This is the removable cover for the front half of the cart's left side. Lengths run forward from the cart's middle, heights up from the floor.

- It meets the next skirt at 400 mm and the end skirt's inner face at 1,997. The underside of the deck's edge is 353 high.
- M6 threads wait at 430, 1,175 and 1,970, each at 112 and 325 high.
- A lashing eye sits behind it at 1,340, 305 high, its centre 42 mm in from the skirt's outer face. A 3.25 t shackle must go on and pull outward or down.
- An emergency-stop cup, 82 mm in diameter, goes in at 1,850, 265 high, held by four M3 screws spaced 96 x 76.
- The wheel bay behind, from 960 to 1,600, wants air.

One person takes it off. 60 a year.

All the openings lie in one plane, so this is a flat sheet: 3.04 mm S235, laser-cut, tapped and painted. At 1,596 x 262 mm it weighs under 10 kg, which one person can hold while undoing six screws.

A notch 180 mm wide and 147 mm deep, open at the top edge, bares the lashing eye and leaves room for a pull downward. At an angle a below level, the underside of the shackle's 16 mm body crosses the outer face 42 tan a + 8 / cos a below the eye: 46 mm at 40°, 89 mm at 60°. A notch 95 mm deep would end only 48 mm below the eye, and a lashing steeper than about 41° would bear on the sheet. This one goes down to 205 high, 100 mm below the eye, so a lashing clears the sheet down to 60°, and one that pulls straight down hangs behind it. Slants in between still bear on the sheet and are to be avoided. The stop cup gets an 83 mm hole, with its M3 threads cut straight into the sheet.

The vent is a horseshoe of slots 224 mm wide, centred at 990 mm. Its rear third lies over the cross beam, so only the rest airs the bay. The horseshoe figure itself is a matter of looks.

The outline and every opening that takes a finger are broken by 0.5 mm on both faces, since people handle this sheet.

CAD program (CadQuery, mm):

```python
"""Front skirt. Forward is -x here, so the brief's lengths carry a minus sign; y is the height above the floor, and the outer face lies at z = 0."""

import math

import cadquery as cq

T3 = 3.04
SLOT_PLAY = 0.3
EDGE_BREAK = 0.5
CLEAR = {3: 3.4, 4: 4.5, 5: 5.5, 6: 6.6, 8: 9, 10: 11, 12: 13.5, 16: 17.5}  # clearance holes for metric screws
LENGTH = 4000
HEIGHT = 450
END = LENGTH / 2
SKIRT_Z0, SKIRT_Z1, SEAM_Y, SEAM_GAP = 90, 352, 400, 2
NOTCH_W = 180
NOTCH_Z = 205  # 100 below the lashing eye, so that its shackle can pull down to 60 degrees below level
NOTCH_R = 15
FRONT_NOTCH_Y = -1340
FRONT_VENT_Y = -990
VENT_Z = 248
VENT_EYE, VENT_ARC, VENT_SLOT, VENT_RIM, VENT_SLIT, VENT_TOP, VENT_EAR, VENT_TAB = 50, 66, 20, 92, 4, 72, 112, (64, 26)
VENT_TOP = 112 if VENT_TOP > VENT_EAR else VENT_TOP
STOP_Y = 1850
STOP_Z = 265
CUP_D = 82
CUP_SCREWS = (96, 76)
SCREW_EDGE = 30
SCREW_ZS = (112, 325)
MID_POST_YS = (-1175, 1350)
SIDES = (-1, 1)


def corners_of(w, h, x=0, y=0):
    return [(x + i * w / 2, y + j * h / 2) for i in SIDES for j in SIDES]


def polar(r, angle):
    a = math.radians(angle)
    return r * math.cos(a), r * math.sin(a)


def arc_slot(r, start, sweep, width):
    """A round-ended slot along an arc about the origin."""
    end, h = start + sweep, width / 2
    (x0, y0), (x1, y1) = polar(r, start), polar(r, end)
    (dx0, dy0), (dx1, dy1) = polar(h, start - 90), polar(h, end + 90)
    return (
        cq.Workplane("XY")
        .moveTo(*polar(r + h, start))
        .threePointArc(polar(r + h, start + sweep / 2), polar(r + h, end))
        .threePointArc((x1 + dx1, y1 + dy1), polar(r - h, end))
        .threePointArc(polar(r - h, start + sweep / 2), polar(r - h, start))
        .threePointArc((x0 + dx0, y0 + dy0), polar(r + h, start))
        .close()
        .extrude(T3)
    )


def vent():
    """The horseshoe of slots that airs a wheel bay."""
    slots = (
        cq.Workplane("XY")
        .circle(VENT_EYE / 2)
        .extrude(T3)
        .moveTo(0, VENT_TOP - VENT_TAB[1] / 2)
        .rect(*VENT_TAB)
        .extrude(T3)
    )
    for start in (180, 283):
        slots = slots.union(arc_slot(VENT_ARC, start, 77, VENT_SLOT))
    for start in (184, 274):
        slots = slots.union(arc_slot(VENT_RIM, start, 82, VENT_SLIT))
    rim, shoulder = VENT_RIM - VENT_SLIT / 2, VENT_TOP / 2
    tab = VENT_TAB[0] / 2 + 2 * VENT_SLIT
    for s in SIDES:
        outline = [
            (rim, VENT_SLIT),
            (rim + VENT_SLIT, VENT_SLIT),
            (rim + VENT_SLIT, shoulder),
            (VENT_EAR, shoulder),
            (VENT_EAR, VENT_TOP),
            (tab, VENT_TOP),
            (tab, VENT_TOP - VENT_SLIT),
            (VENT_EAR - VENT_SLIT, VENT_TOP - VENT_SLIT),
            (VENT_EAR - VENT_SLIT, shoulder + VENT_SLIT),
            (rim, shoulder + VENT_SLIT),
        ]
        slots = slots.union(cq.Workplane("XY").polyline([(s * x, y) for x, y in outline]).close().extrude(T3))
    return slots


notch_y = FRONT_NOTCH_Y
vent_y = FRONT_VENT_Y
post_y = MID_POST_YS[0]
front, seam = -(END - T3 - SLOT_PLAY), -(SEAM_Y + SEAM_GAP / 2)

notch = (
    cq.Workplane("XY")
    .moveTo(notch_y, (NOTCH_Z + HEIGHT) / 2)
    .rect(NOTCH_W, HEIGHT - NOTCH_Z)
    .extrude(T3)
    .edges("|Z")
    .fillet(NOTCH_R)
)

skirt = (
    cq.Workplane("XY")
    .moveTo((front + seam) / 2, (SKIRT_Z0 + SKIRT_Z1) / 2)
    .rect(seam - front, SKIRT_Z1 - SKIRT_Z0)
    .extrude(T3)
    .cut(notch)
    .cut(vent().translate((vent_y, VENT_Z, 0)))
    .moveTo(-STOP_Y, STOP_Z)
    .circle((CUP_D + 1) / 2)
    .cutBlind(T3)
)

# the screw holes come after the chamfer and stay sharp
skirt = (
    skirt.faces("|Z")
    .edges()
    .chamfer(EDGE_BREAK)
    .pushPoints(corners_of(*CUP_SCREWS, -STOP_Y, STOP_Z))
    .circle(3 / 2)
    .cutBlind(T3)
    .pushPoints([(y, z) for y in (-(SEAM_Y + SCREW_EDGE), post_y, -(END - SCREW_EDGE)) for z in SCREW_ZS])
    .circle(CLEAR[6] / 2)
    .cutBlind(T3)
)

result = skirt
```
